- Axle of a small wind cover that opens 103 degrees, many times a day.
- Datum: middle of the pin. In order outward on each side it passes:
  - fixed aluminium lugs, bore 4.00 mm, at 0 to 3.2 and 12.4 to 17.4 mm
  - a plastic arm that moves with the cover, bore 4.1 mm, at 3.75 to 12 mm
  - the cover's plastic knuckle, bore 4.05 mm, at 17.7 to 21.5 mm
- Beyond 21.5 mm each knuckle has a recess 7 mm wide and 3 mm deep.
- The arm carries feet that must land on a fibre, so play should be small.
- The pin must not wander endwise, and must come out for repair from either side.
- Load: a cover under 0.1 kg, and the hand that opens it. Drizzle and dust.
- 3,000 a year.

Play decides the diameter. In a 4.00 mm reamed bore I want a pin that turns freely without rattling, so it is 3.95 mm. Bar stock varies too much for that, so the pin is turned and then ground. The load is slight, and 303 stainless is chosen because it machines well and stands drizzle.

The pin is 43 mm long, so its ends are level with the floors of the two recesses. Each end is tapped M2.5, 6 mm deep. A small screw there, with a head wider than the 4.05 mm bore, keeps the pin from wandering and sits inside the recess. With either screw removed, the pin can be drawn out at the other end. Both ends have 0.2 mm chamfers to lead it through the row of bores.

The part in FreeCAD (millimetres):

```python
"""Hinge pin."""

import FreeCAD as App
import Part
from FreeCAD import Vector

HINGE_PIN_D, HINGE_PIN_L, HINGE_TAP, HINGE_TAP_DEPTH = 3.95, 43, 2.5, 6
TAP_DRILL = {2: 1.6, 2.5: 2.05, 3: 2.5}

end = HINGE_PIN_L / 2
r = TAP_DRILL[HINGE_TAP] / 2
depth = HINGE_TAP_DEPTH + 2

# tapped bore in the lower end, with its drill point
tap = Part.makeCylinder(HINGE_TAP / 2, HINGE_TAP_DEPTH + 0.5, Vector(0, 0, -end - 0.5))
drill = Part.makeCylinder(r, depth - 0.6 * r, Vector(0, 0, -end))
point = Part.makeCone(r, 0, 0.6 * r, Vector(0, 0, -end + depth - 0.6 * r))
bore = tap.multiFuse([drill, point])

# lower half of the pin, mirrored for the upper half
half = Part.makeCylinder(HINGE_PIN_D / 2, end, Vector(0, 0, -end))
rim = [e for e in half.Edges if e.BoundBox.ZMax < -end / 2]
half = half.makeChamfer(0.2, rim).cut(bore)

result = half.fuse(half.mirror(Vector(0, 0, 0), Vector(0, 0, 1)))
Part.show(result)
```
